- Lower half of the housing at the end of a multirotor's arm. It encloses and cools a motor's speed controller.
- Datum: motor axis; x outward; z = 0 at the joint with the upper half, on the arm's axis.
- The halves close with 0.6 mm between them for foam, and grip a 30 mm carbon tube that ends at x -44.
- Four M3 x 20 screws come down from the upper half at x -76 and -66, y ±19.5. Two M3 screws go up into it at (14, ±28).
- The controller, 54 x 42 x 13, is glued inside under the motor and must shed its heat.
- A lamp lens, 29 x 11, looks out at the outer end, x 43 to 49.5.
- On four of every six, a spray rod's flange bolts on below at z -20, with four M3 screws at (±10, ±19).
- Load: 91 N upward at the motor axis.
- Rain, spray and washing.
- 7,200 a year.

The shell has to clamp, seal and cool, so I die-cast it in A380 with a 2 mm wall. Moulded plastic would hold the controller's heat in.

The case is a 37 mm radius round the motor axis, which clears the controller's corners. Its floor lies at z -15. Under it run 2 mm fins at 6 mm pitch, down to z -18, right below the heat. Four bosses reach z -20 and carry the rod's flange clear of the fins.

The tube's half seat is 38 mm long and has a shoulder at its end, with an 18 mm passage for the wires. Ribs stiffen it, and four tapped bosses take the clamp screws. At the two front screws small pads bear on the upper half, so that tightening the rear ones closes the shells onto the tube.

Outer faces have 2 degrees of draft, inner ones and the fins under the floor 3. The lens sits in an open notch, which needs no slide. A 2.5 mm drain lets condensation out. Powder coat keeps chemicals off.

The model, in CadQuery:

```python
"""Pod bottom."""

import math
import cadquery as cq

CAST_DRAFT, CORE_DRAFT = 2, 3  # die castings, outside and inside
SHUT_DRAFT = 3  # faces on which a mould's halves shut
M3_CLEAR = 3.4
SPLIT = 0.3  # each half of a clamp stops so far short of the middle
OUTER_D = 30
POD_R, POD_WALL, POD_BOTTOM = 37, 2, -15
POD_START, POD_TUBE_END, POD_NOSE = -82, -44, 48
POD_HALF, POD_NOSE_HALF, POD_BARREL = 24, 19.5, 35
POD_FIN, POD_FIN_PITCH, POD_CLAMP_FINS = -18, 6, [-59 + 4.5 * k for k in range(5)]
POD_CLAMP_SCREWS = [(x, y) for x in (-76, -66) for y in (-19.5, 19.5)]
POD_CASE_SCREWS, POD_COAT = [(14, -28), (14, 28)], 0.12  # and the room that their bosses leave for the coat
MOUNT_SCREWS, MOUNT_Z = (10, 19), -20
LENS_SIZE = (29, 11)
POD_DRAIN = (32, 0, 2.5)


def inset(outline, by):
    """An anticlockwise outline with every side moved inward."""
    corners = []
    for before, corner, after in zip(outline[-1:] + outline[:-1], outline, outline[1:] + outline[:1]):
        a = (cq.Vector(corner) - cq.Vector(before)).normalized()
        b = (cq.Vector(after) - cq.Vector(corner)).normalized()
        shift = cq.Vector(-a.y - b.y, a.x + b.x) * (by / (1 + a.dot(b)))
        corners.append((corner[0] + shift.x, corner[1] + shift.y))
    return corners


def facing(z0, z1, x=0, y=0):
    """A workplane at z0 that faces z1."""
    return cq.Workplane(cq.Plane((x, y, z0), (1, 0, 0), (0, 0, z1 - z0)))


def block(x0, x1, y0, y1, z0, z1, draft=0):
    """A rectangle drawn from z0 to z1, narrowing by the draft."""
    plane = facing(z0, z1, (x0 + x1) / 2, (y0 + y1) / 2)
    return plane.rect(x1 - x0, y1 - y0).extrude(abs(z1 - z0), taper=draft)


def rod(d, x0, x1):
    """A round bar or bore along X."""
    return cq.Workplane(cq.Plane((x0, 0, 0), (0, 0, 1), (1, 0, 0))).circle(d / 2).extrude(x1 - x0)


def pegs(d, z0, z1, draft, spots):
    """Round pegs of diameter d at z0, narrowing by the draft."""
    height = abs(z1 - z0)
    end = d / 2 - height * math.tan(math.radians(draft))
    peg = cq.Solid.makeCone(d / 2, end, height, cq.Vector(0, 0, z0), cq.Vector(0, 0, z1 - z0))
    return cq.Workplane("XY").pushPoints(spots).eachpoint(lambda loc: peg.moved(loc), True)


def corners(x, y):
    return [(-x, -y), (x, -y), (x, y), (-x, y)]


def pod_plan(wall=0):
    """The case round the controller, with its lamp nose and its neck."""
    nose = inset([(10, -31), (POD_NOSE, -POD_NOSE_HALF), (POD_NOSE, POD_NOSE_HALF), (10, 31)], wall)
    neck = inset([(POD_TUBE_END + 2, -22), (-10, -34), (-10, 34), (POD_TUBE_END + 2, 22)], wall)
    return cq.Sketch().circle(POD_R - wall).polygon(nose + nose[:1]).polygon(neck + neck[:1]).clean()


def pod_half():
    """The case and half of the tube's clamp."""
    case = facing(-SPLIT, POD_BOTTOM).placeSketch(pod_plan()).extrude(-SPLIT - POD_BOTTOM, taper=CAST_DRAFT)
    barrel = rod(POD_BARREL, POD_START, -30).intersect(block(POD_START, -36, -30, 30, -SPLIT, -20, CAST_DRAFT))
    flange = block(POD_START + 0.5, POD_TUBE_END + 6, -POD_HALF, POD_HALF, -SPLIT, -3.5, CAST_DRAFT)
    # the halves bear here, and pivot onto the tube
    bearings = cq.Workplane("XY", origin=(0, 0, -1)).pushPoints(POD_CASE_SCREWS).circle(3.5).extrude(1 - POD_COAT)
    return case.union(barrel).union(flange).union(bearings)


def pod_room():
    depth = -POD_BOTTOM - POD_WALL
    room = facing(0, POD_BOTTOM).placeSketch(pod_plan(POD_WALL)).extrude(depth, taper=CORE_DRAFT)
    room = room.cut(pegs(9, POD_BOTTOM, 0, CORE_DRAFT, POD_CASE_SCREWS))
    for x, y in POD_CASE_SCREWS:
        room = room.cut(block(x - 2.5, x + 2.5, *sorted((y, 1.3 * y)), POD_BOTTOM, 0, CORE_DRAFT))
    return room


def pod_seat():
    """The arm tube's seat, and the wires' way on from its shoulder."""
    seat = rod(OUTER_D, POD_START - 1, POD_TUBE_END + 2).intersect(
        block(POD_START - 9, POD_TUBE_END + 0.8, -20, 20, 0, -16, CORE_DRAFT)
    )
    return seat.union(rod(18, POD_TUBE_END - 1, -34))


def lens_notch():
    width, height = LENS_SIZE
    return block(POD_NOSE - 4, POD_NOSE + 4, -width / 2 - 0.7, width / 2 + 0.7, 0, -height - SPLIT, SHUT_DRAFT)


def pod_bottom_casting():
    shell = pod_half()
    for x in POD_CLAMP_FINS:
        shell = shell.union(block(x - 1, x + 1, 0.3 - POD_HALF, POD_HALF - 0.3, -3, -11, CAST_DRAFT))
    shell = shell.union(pegs(8, -3, -11, CAST_DRAFT, POD_CLAMP_SCREWS))
    for x in range(-30, 31, POD_FIN_PITCH):
        half = min((POD_R - 1.5) ** 2 - (abs(x) + 1) ** 2, 34**2) ** 0.5
        shell = shell.union(block(x - 1, x + 1, -half, half, POD_BOTTOM + 0.5, POD_FIN, CORE_DRAFT))
    shell = (
        shell.union(pegs(8, POD_BOTTOM + 0.5, MOUNT_Z, CAST_DRAFT, corners(*MOUNT_SCREWS)))
        .union(pegs(8.5, POD_BOTTOM + 0.5, POD_FIN - 0.5, CAST_DRAFT, POD_CASE_SCREWS))
        .union(block(-4, 4, POD_R - 1, POD_R, -SPLIT, -SPLIT - 2.2))  # the gate's land
    )
    return shell.cut(pod_room()).cut(pod_seat()).cut(lens_notch())


top = cq.Workplane("XY")
result = (
    pod_bottom_casting()
    # a thread stands at its major diameter
    .copyWorkplane(top)
    .pushPoints(POD_CLAMP_SCREWS + corners(*MOUNT_SCREWS))
    .hole(3)
    .copyWorkplane(top)
    .pushPoints(POD_CASE_SCREWS)
    .hole(M3_CLEAR)
    # the drain runs 1 mm past the floor, into the side of a fin
    .copyWorkplane(top)
    .pushPoints([POD_DRAIN[:2]])
    .hole(POD_DRAIN[2], 1 - POD_BOTTOM)
)
```
